Turning this dial by hand raises or lowers a mower's cutter. Datum: the dial's axis and the floor that it turns on, heights upward.

- Shaft: a tapered D, 14.8 mm across at its top (height 0.6) and 15.3 mm at height -20.4. Its flat lies 6 mm from the axis, 5.8 at the top.
- The floor has a hole 28 mm across round the shaft.
- A ring with a 51.6 mm bore is fitted afterwards, its underside at height 2.6; it must keep the dial in.
- The pointer must stand 90 degrees anticlockwise from the shaft's flat, seen from above.
- Hand torque up to 3 N m at the end stops, often with gloves.
- Nothing may stand more than 40 mm above the floor.
- Rain, sun and grass.
- Yearly need: 150,000.

Gloved hands need something to push against, so a bar 47 mm long and 12 mm wide stands on a round base. At 3 N m the fingers press with 3000 / 47 = 64 N on each end. The whole dial ends 14.5 mm above the floor.

It is moulded in black ASA and cored from below, which avoids a thick, sinking block under the bar. ABS fades and turns brittle in the sun; ASA withstands it far better, is about as strong and shrinks alike. A flange 58 mm across and 2.2 mm thick runs under the ring and keeps the dial in.

A socket reaches down through the floor's hole and grips the D shaft over 21 mm. One half of the flat carries the torque: 3000 / 3.1 = 970 N on about 4.7 x 21 mm, or 10 MPa on average, which ASA bears. The socket tapers with the shaft and has 0.12 mm of play.

A groove 12 mm long in the top of the bar is the pointer. The flat sets its direction, so the dial cannot go on wrongly.

CAD program (CadQuery, mm):

```python
"""Dial, moulded in black ASA. Its axis is Z, and the floor that it turns on lies at z = 270.4."""

import math
import cadquery as cq

THIN = 2.5
DRAFT = 1
FINE_DRAFT = 0.6  # ribs, bosses and bores
ROOT_R = 0.8  # at the root of a rib or boss; between two walls the radius is half the wall
SCALE_Z = 275
KNOB_R, GRIP_SIZE, GRIP_Z = 25, (12, 47), 285
CAM_SHAFT_R = 8
CAM_SHOULDER_Z = 215.6
CAM_TOP_Z = 271
CAM_FLAT = 6
CAM_KEY = 21


def slope(angle):
    return math.tan(math.radians(angle))


def peg(z, d, length, draft=FINE_DRAFT):
    """A drafted round, d across at its start; it narrows upward, or widens if the draft is negative."""
    cone = cq.Solid.makeCone(d / 2, d / 2 - length * slope(draft), length, cq.Vector(0, 0, z))
    return cq.Workplane(obj=cone)


def oblong(size, r, grow=0):
    return cq.Sketch().rect(size[0] + 2 * grow, size[1] + 2 * grow).vertices().fillet(r + grow)


def stack(size, r, levels):
    """A solid through levels of (height, growth) of an oblong."""
    sketches = [oblong(size, r, grow).moved(cq.Location(cq.Vector(0, 0, z))) for z, grow in levels]
    return cq.Workplane("XY").placeSketch(*sketches).loft(ruled=True)


def pad(size, r, z0, z1, grow=0, draft=DRAFT):
    """A drafted block with rounded corners, of its size at z0; it narrows toward z1."""
    return stack(size, r, [(z0, grow), (z1, grow - (z1 - z0) * slope(draft))])


def rounded(body, r):
    """A solid with the edges of its top rounded."""
    return body.faces(">Z").edges().fillet(r)


def keyed(r, flat, z0, z1, draft):
    """A round with one flat."""
    block = (
        cq.Workplane("XZ")
        .polyline([(-2 * r, z0), (flat, z0), (flat - (z1 - z0) * slope(draft), z1), (-2 * r, z1)])
        .close()
        .extrude(2 * r, both=True)
    )
    return peg(z0, 2 * r, z1 - z0, draft).intersect(block)


def cam_shaft_r(z):
    return CAM_SHAFT_R - (z - CAM_SHOULDER_Z) * slope(FINE_DRAFT)


def make_dial():
    base, top, socket = SCALE_Z - 4.5, SCALE_Z + 0.3, CAM_TOP_Z - CAM_KEY
    dial = (
        cq.Workplane("XZ")
        .polyline([(0, base), (KNOB_R + 4, base), (KNOB_R + 4, base + 2.2), (KNOB_R, base + 2.2), (KNOB_R - 0.1, top), (0, top)])
        .close()
        .revolve(360, (0, 0, 0), (0, 1, 0))
    )
    dial = dial.union(stack(GRIP_SIZE, 3.5, [(top - 1, 0), (GRIP_Z - 1.2, -0.5), (GRIP_Z, -1.7)]))
    w, h = GRIP_SIZE[0] / 2 + 0.2, GRIP_SIZE[1] / 2 + 0.2
    grip_root = cq.selectors.BoxSelector((-w, -h, top - 0.1), (w, h, top + 0.1), boundingbox=True)
    dial = dial.edges(grip_root).fillet(ROOT_R)

    # the index mark
    mark = (
        cq.Workplane("XY", origin=(0, GRIP_SIZE[1] / 4 + 2, GRIP_Z - 0.4))
        .rect(1.6, 12)
        .extrude(1.4)
        .edges("|Z")
        .fillet(0.7)
    )
    dial = dial.cut(mark)

    # Cored from below, round a socket for the cam's shaft
    hollow = rounded(peg(base, 2 * KNOB_R - 5, 2.3), ROOT_R).union(
        rounded(pad(GRIP_SIZE, 4, base, GRIP_Z - THIN, grow=-2.4, draft=2), ROOT_R)
    )
    dial = dial.cut(hollow)

    boss_r = CAM_SHAFT_R + 2
    room = (
        cq.Workplane("XY", origin=(0, 0, socket))
        .rect(40, 40)
        .extrude(top - 1 - socket)
        .union(pad(GRIP_SIZE, 3.5, top - 2, GRIP_Z, grow=-1.5))
    )
    boss = peg(socket, 2 * boss_r, GRIP_Z - 1.5 - socket, -FINE_DRAFT).intersect(room)

    def at_boss_root(edge):
        """Whether both ends of an edge lie on the boss, above its mouth."""
        return all(
            p.z > socket + 1
            and abs(math.hypot(p.x, p.y) - boss_r - (p.z - socket) * slope(FINE_DRAFT)) < 0.01
            for p in (edge.startPoint(), edge.endPoint())
        )

    dial = dial.union(boss)
    dial = dial.edges().filter(at_boss_root).fillet(ROOT_R / 2)

    dial = dial.cut(keyed(cam_shaft_r(socket) + 0.12, CAM_FLAT + 0.12, socket, top - THIN, FINE_DRAFT))
    return dial.cut(rounded(pad((GRIP_SIZE[0] - 5.2, 13), 1.5, base, GRIP_Z - THIN), ROOT_R))


result = make_dial()
```
